The hood covers the power connection on top of a servo motor and is lowered over the cable after wiring. Datum: the housing's top face, midway between two M2.5 threads at x ±7.5; y points back.

- A flat rubber gasket, 0.8 thick, lies between.
- Phase plug at the datum, 7.6 wide in x, 0.6 high; it must not back out.
- Earth screw at (2.5, 5.5), 3.4 high; the cores loop up to 9.1.
- Cable, 5.5 across, leaves forward at height 5.
- Its crimped grip has a flange 8 across with a square foot, at y -4.6 to -3.8, and a 5.6 hexagon forward to -7.6. It must resist pull, push and twist.
- A rubber grommet, neck 8.1 wide and 1.5 long, fills the outlet at y -10; a collar 8.8 wide and 0.8 long follows behind the neck.
- The housing's face ends at x -16.8 and 16, and y 11.5.
- IP65, 300 V inside; 20,000 a year.

Live cores lie inside, so the hood is an insulator: PBT-GF30 V0, injection-moulded. Everything in it opens downward, so it can be lowered over a finished cable and one straight core forms the inside.

The body is 20 mm long and 10.2 mm high with 1.5 mm walls, on a foot 24 mm wide. That leaves 9.5 mm above the housing for the loop.

The front wall has an arch 7.8 mm wide that squeezes the grommet's neck. Behind it, a saddle with a slot 1 mm long and 8.2 mm wide holds the 0.8 mm flange; the square foot stops it turning. Between the screw columns the room narrows to 6.8 mm, so the walls overlap the 7.6 mm plug and keep it in.

A saddle that is solid on both sides of the slot would be 3.6 mm thick among 1.5 mm walls, so it would sink and might hold voids. The bay in front of the saddle therefore runs back to y -4.1 wherever x is beyond ±5.4. The slot's sides run straight up to the room's ceiling, since over the shoulders of an arch a lump about 3.4 mm thick would stay. That leaves 1.2 mm beside the slot, as before and behind it, and 1.5 mm in front of the screw notches, and still opens downward. Where the saddle meets the pads under the screws, about 2.8 mm stays; the pads themselves are 2.5 mm thick, and a slight sink may show there.

The holes take flanged brass sleeves that reach the housing, so screw preload doesn't creep the plastic. They also set the gap: only a bead 0.2 mm high presses into the gasket, by a quarter. The bead passes inside the screws, so their holes stay outside the seal.

The model, in CadQuery:

```python
"""Power hood. It is lowered over the wired lead. Origin: the middle of its underside, between the screws."""

import math
import cadquery as cq

DRAFT = 1
GRIP_D = 8
GRIP_T = 0.8
GRIP_L = 3.8
GRIP_PLAY, GRIP_WAY = 0.2, 6.6
HOOD_Y = 61.5
BEAD_W, BEAD_H, BEAD_IN = 0.8, 0.2, 0.4  # only this bead squeezes the gasket, with about 140 N
LIMITER_D = 3.7
LIMITER_FLANGE_D = 4.8
LIMITER_FLANGE_T = 0.5
LIMITER_GRIP = 0.05
HOOD_FOOT_W, HOOD_FOOT_H, HOOD_FOOT_R, HOOD_L = 24, 0.8, 0.4, 20
HOOD_W, HOOD_SIDE_H, HOOD_TOP_W, HOOD_H, HOOD_EDGE_R = 21.2, 2.5, 12.7, 10.2, 0.5
HOOD_WALL, SADDLE_RIB = 1.5, 1.2
NOSE_Z = 4.2
HOOD_SCREW_AT, HOOD_NOTCH_W = 7.5, 5.2
GROMMET_W = 7.8
GROMMET_COLLAR_T = 0.8
JACKET_END = HOOD_Y - HOOD_L / 2 + HOOD_WALL + GROMMET_COLLAR_T + GRIP_PLAY / 2 + GRIP_L


def tan(degrees):
    return math.tan(math.radians(degrees))


def arch(width, y, draft=0, floor=0):
    """An outline across the lead: a half round on two legs."""
    r, spread = width / 2, (NOSE_Z - floor) * tan(draft)
    return (
        cq.Workplane("XZ", origin=(0, y, 0))
        .moveTo(-r, NOSE_Z)
        .lineTo(-r - spread, floor)
        .lineTo(r + spread, floor)
        .lineTo(r, NOSE_Z)
        .threePointArc((0, NOSE_Z + r), (-r, NOSE_Z))
        .close()
    )


def gable(wall, front, back):
    """The hood's body, or with a wall the room in it, from y = front to back."""
    side = math.atan2(HOOD_W - HOOD_TOP_W, 2 * (HOOD_H - HOOD_SIDE_H))
    foot, top, height = HOOD_W / 2 - wall, HOOD_TOP_W / 2 - wall * math.tan(math.pi / 4 - side / 2), HOOD_H - wall
    knee, lean = HOOD_SIDE_H - wall * math.tan(side / 2), height * tan(DRAFT)
    half = [(foot, 0), (foot - knee * tan(DRAFT), knee), (top, height)]
    length = (
        cq.Workplane("YZ")
        .polyline([(front, 0), (back, 0), (back - lean, height), (front + lean, height)])
        .close()
        .extrude(HOOD_W, both=True)
    )
    return cq.Workplane("XZ").polyline(mirrored(half)).close().extrude(HOOD_L, both=True).intersect(length)


def hood_notches(width, z):
    """The room over both screws, open to the sides and wider towards the top."""
    spread = 2 * HOOD_H * tan(DRAFT)
    notch = (
        cq.Workplane(origin=(0, 0, z))
        .slot2D(HOOD_W / 2 + width, width)
        .workplane(offset=HOOD_H)
        .slot2D(HOOD_W / 2 + width + spread, width + spread)
        .loft(ruled=True)
    )
    x = HOOD_SCREW_AT + HOOD_W / 4
    return notch.translate((x, 0, 0)).union(notch.translate((-x, 0, 0)))


def bead_plate(inset):
    """The area within the bead's outer edge, made smaller by the inset all round."""
    width = HOOD_NOTCH_W - BEAD_IN / 2 + 2 * inset
    x = HOOD_SCREW_AT + HOOD_W / 4
    notches = (
        cq.Workplane()
        .pushPoints([(x, 0), (-x, 0)])
        .slot2D(HOOD_W / 2 + width, width)
        .extrude(-BEAD_H)
    )
    return (
        cq.Workplane()
        .rect(HOOD_W - 2 * (BEAD_IN + inset), HOOD_L - 2 * (BEAD_IN + inset))
        .extrude(-BEAD_H)
        .edges("|Z")
        .fillet(HOOD_WALL - inset)
        .cut(notches)
    )


def hood_room():
    """All that the core forms: the arch for the grommet, the bay for its collar, the saddle with the slot for the grip, and the wiring room."""
    front, slot_l = -HOOD_L / 2, GRIP_T + GRIP_PLAY
    slot = JACKET_END - HOOD_Y + GRIP_PLAY / 2 - slot_l
    lean = HOOD_H * tan(DRAFT / 2)
    ceiling = HOOD_H - HOOD_WALL
    side = lambda z: (GRIP_D + GRIP_PLAY) / 2 + (NOSE_Z - z) * tan(DRAFT)

    # its sides run straight up to the ceiling, so that no lump stays over the grip
    pocket = (
        cq.Workplane("XZ")
        .polyline(mirrored([(side(0), 0), (side(ceiling), ceiling)]))
        .close()
        .extrude(HOOD_L, both=True)
        .intersect(
            cq.Workplane("YZ")
            .polyline([(slot - lean, 0), (slot + slot_l + lean, 0), (slot + slot_l, HOOD_H), (slot, HOOD_H)])
            .close()
            .extrude(HOOD_W, both=True)
        )
    )

    wiring = (
        gable(HOOD_WALL, slot + slot_l + SADDLE_RIB + lean, HOOD_L / 2 - HOOD_WALL)
        .cut(hood_notches(HOOD_NOTCH_W + 2 * HOOD_WALL, 0))
        .edges("not <Z")
        .fillet(HOOD_EDGE_R)
    )
    bay = (
        gable(HOOD_WALL, front + HOOD_WALL, -HOOD_NOTCH_W / 2 - HOOD_WALL)
        .edges("not <Z")
        .fillet(HOOD_EDGE_R)
    )

    # the saddle stands in the bay, which runs back on both sides of it
    saddle_w, saddle_l = 2 * (side(0) + SADDLE_RIB), SADDLE_RIB + slot_l
    spread = 2 * HOOD_H * tan(DRAFT)
    saddle = (
        cq.Workplane(origin=(0, slot - SADDLE_RIB - lean + saddle_l / 2, 0))
        .rect(saddle_w, saddle_l)
        .workplane(offset=HOOD_H)
        .rect(saddle_w + spread, saddle_l + spread)
        .loft(ruled=True)
    )

    return (
        wiring.union(bay)
        .cut(saddle)
        .union(arch(GROMMET_W, front - 1, DRAFT, floor=-1).extrude(-(HOOD_WALL + 2)))
        .union(arch(GRIP_WAY, front, DRAFT).extrude(-(HOOD_L / 2 - 1)))
        .union(pocket)
    )


def mirrored(half):
    """A whole outline from its half at positive x."""
    return [*half, *[(-x, y) for x, y in half[::-1]]]


hood = gable(0, -HOOD_L / 2, HOOD_L / 2).edges("not <Z").fillet(HOOD_EDGE_R)

foot = (
    cq.Workplane()
    .sketch()
    .rect(HOOD_FOOT_W, HOOD_L)
    .vertices()
    .fillet(HOOD_EDGE_R)
    .finalize()
    .extrude(HOOD_FOOT_H, taper=DRAFT)
)
hood = hood.union(foot)

for side in (1, -1):
    wall = side * (HOOD_W / 2 - HOOD_SIDE_H * tan(DRAFT))
    blend = (
        cq.Workplane("XZ")
        .moveTo(wall, HOOD_FOOT_H + 2 * HOOD_FOOT_R)
        .lineTo(wall, HOOD_FOOT_H + HOOD_FOOT_R)
        .tangentArcPoint((wall + side * HOOD_FOOT_R, HOOD_FOOT_H), relative=False)
        .lineTo(wall + side * 2 * HOOD_FOOT_R, HOOD_FOOT_H)
        .lineTo(wall, HOOD_FOOT_H / 2)
        .lineTo(wall - side * HOOD_FOOT_R, HOOD_FOOT_H)
        .close()
        .extrude(HOOD_L / 2 - HOOD_EDGE_R - 0.1, both=True)
    )
    hood = hood.union(blend)

hood = (
    hood.union(bead_plate(0).cut(bead_plate(BEAD_W)))
    .cut(hood_notches(HOOD_NOTCH_W, HOOD_SIDE_H))
    .cut(hood_room())
)

result = (
    hood.copyWorkplane(cq.Workplane(origin=(0, 0, HOOD_SIDE_H)))
    .pushPoints([(HOOD_SCREW_AT, 0), (-HOOD_SCREW_AT, 0)])
    .cboreHole(LIMITER_D - LIMITER_GRIP, LIMITER_FLANGE_D + 0.2, LIMITER_FLANGE_T, HOOD_SIDE_H)
)
```
